- Closes the front of an electric cylinder and guides its rod. Datum: the customer's mounting face; rearward is positive.
- Rod: 55 mm diameter, up to 890 mm/s, pressing sideways with 2.4 kN.
- Parts to house: guide bush 55 x 60 x 40; snap-in wiper 55 x 63 x 5; oil-filled ring, 59.7 outside, 11.8 long; rubber buffer 73 x 61 x 10, standing from 62 to 72.
- Cylinder body begins at 65: register bore 86, 6 deep. A rubber gasket, 102 x 88.5 x 1, lies in a seat 0.8 deep in the body and seals against the housing's rear face. Outline 105 over the flats, corner lobes R13.5 centred on a 77 square.
- Four screws on that square: heads 20 x 44, M12 shanks 55 long, threads in the body 38 deep. The customer's M12 screws enter the heads.
- Customer's plate: bore 90, at least 10 deep.
- Thrust 82 kN, push and pull.
- Dusty, splashed factories; 2,000 a year.

The outline has to match the body, so the housing is sawn from a 6061-T6 extrusion with that section. The round features are then turned, the screw holes counterbored, and the result is anodised.

An 89.95 mm boss, 10 long, centres the customer's plate and gives room for the wiper's groove ahead of the mounting face. Its diameter is measured over the anodising: at a full 90 the boss would be as large as the plate's bore, with no play, and might jam. Behind it follow a 60.5 bore for the oil-filled ring, a land of 56.5 that clears the rod, and the 60 mm bush seat from 15 on. A recess of 73, 8 deep, holds the buffer and leaves 2 mm of it proud. The rear spigot is 0.05 under the register and 5 long, so it never bottoms.

The screws' counterbores are 44.5 deep. The heads lie 0.5 below the face, so the customer's plate seats on the housing. That leaves 20.5 mm of metal under each head and 34.5 mm of shank in the body. The 21 mm counterbores clip the boss by 1 mm at four places.

CAD program (CadQuery, mm):

```python
"""Front housing."""

import math
import cadquery as cq

FIT = 0.05  # play of a spigot in its bore
LEAD_IN = 0.5
BODY = 105
BODY_FLAT = 42
BODY_SLOPE = 17  # degrees, from a flat down to the valley beside a lobe
LOBE_R = 13.5
TIE_SQUARE = 77
TIE_CLEAR = 13.5
TIES = [(sx * TIE_SQUARE / 2, sy * TIE_SQUARE / 2) for sx, sy in ((1, 1), (-1, 1), (-1, -1), (1, -1))]
PROFILE_AT = 65
REGISTER_D = 86
SPIGOT_L = 5
SLEEVE_L = 44
SLEEVE_SUNK, SLEEVE_SEAT = 0.5, 21
FRONT_L = PROFILE_AT
BOSS_D, BOSS_L = 90, 10  # bore of the customer's plate, length of the boss; the boss is smaller by FIT, over the anodising
WIPER_D, WIPER_L, WIPER_GROOVE = 60.5, 7, (63, 5)  # ISO 6195 type A: bore of the lip, depth to the groove's back, groove
OILER_L = 12
LAND_D = 56.5
BUSH_AT = 15
BUSH_D = 60
BUMPER_SUNK = 8
FRONT_BUMPER = (73, 61)  # outside, bore: it has room to bulge towards the rod, until the solid parts moving with the rod land on the housing
FRONT_BUMPER_AT = PROFILE_AT + SPIGOT_L - BUMPER_SUNK


def chamfered(corners):
    """Corners (diameter, z) or (diameter, z, chamfer) of a turned outline, as points (radius, z)."""
    points = [cq.Vector(c[0] / 2, c[1]) for c in corners]
    out = []
    for k, (corner, p) in enumerate(zip(corners, points)):
        if len(corner) == 2:
            out.append(p)
        else:
            out += [p + (q - p).normalized() * corner[2] for q in (points[k - 1], points[(k + 1) % len(points)])]
    return [(p.x, p.y) for p in out]


def turned(corners):
    return cq.Workplane("XZ").polyline(chamfered(corners)).close().revolve(360, (0, 0, 0), (0, 1, 0))


def rod(d, z0, z1, at=((0, 0),)):
    """Cylinders along z."""
    return cq.Workplane("XY", origin=(0, 0, z0)).pushPoints(at).circle(d / 2).extrude(z1 - z0)


def body(length):
    """The outline that profile and housings share: four flats and four lobes."""
    run = 12
    side = [(BODY / 2 - run * math.tan(math.radians(BODY_SLOPE)), -BODY_FLAT / 2 - run), (BODY / 2, -BODY_FLAT / 2)]
    side += [(x, -y) for x, y in reversed(side)]
    outline = side + [(-y, x) for x, y in side] + [(-x, -y) for x, y in side] + [(y, -x) for x, y in side]
    return (
        cq.Workplane("XY")
        .polyline(outline)
        .close()
        .extrude(length)
        .union(rod(2 * LOBE_R, 0, length, TIES))
        .edges("|Z")
        .filter(lambda e: BODY_FLAT / 2 + 1 < min(abs(e.Center().x), abs(e.Center().y)) < TIE_SQUARE / 2 - 5)
        .fillet(1)
    )


FRONT_END = PROFILE_AT + SPIGOT_L
OILER_AT = WIPER_L - BOSS_L
GROOVE_AT = OILER_AT - WIPER_GROOVE[1]
FRONT_INSIDE = [(WIPER_D, -BOSS_L, LEAD_IN), (WIPER_D, GROOVE_AT), (WIPER_GROOVE[0], GROOVE_AT), (WIPER_GROOVE[0], OILER_AT), (WIPER_D, OILER_AT),
                (WIPER_D, OILER_AT + OILER_L), (LAND_D, OILER_AT + OILER_L), (LAND_D, BUSH_AT), (BUSH_D, BUSH_AT),
                (BUSH_D, FRONT_BUMPER_AT, 1), (FRONT_BUMPER[0], FRONT_BUMPER_AT), (FRONT_BUMPER[0], FRONT_END, LEAD_IN)]
FRONT_ROUND = [(BOSS_D - FIT, -BOSS_L, 1.5), (BOSS_D - FIT, 0), (BODY - 8, 0), (BODY - 8, FRONT_L), (REGISTER_D - FIT, FRONT_L), (REGISTER_D - FIT, FRONT_END, LEAD_IN)]

result = (
    body(FRONT_L)
    .cut(rod(BOSS_D - 10, 0, FRONT_L))
    .union(turned(FRONT_ROUND + FRONT_INSIDE[::-1]))
    .cut(rod(TIE_CLEAR, 0, FRONT_L, TIES))
    .cut(rod(SLEEVE_SEAT, -BOSS_L, SLEEVE_SUNK + SLEEVE_L, TIES))
)
```
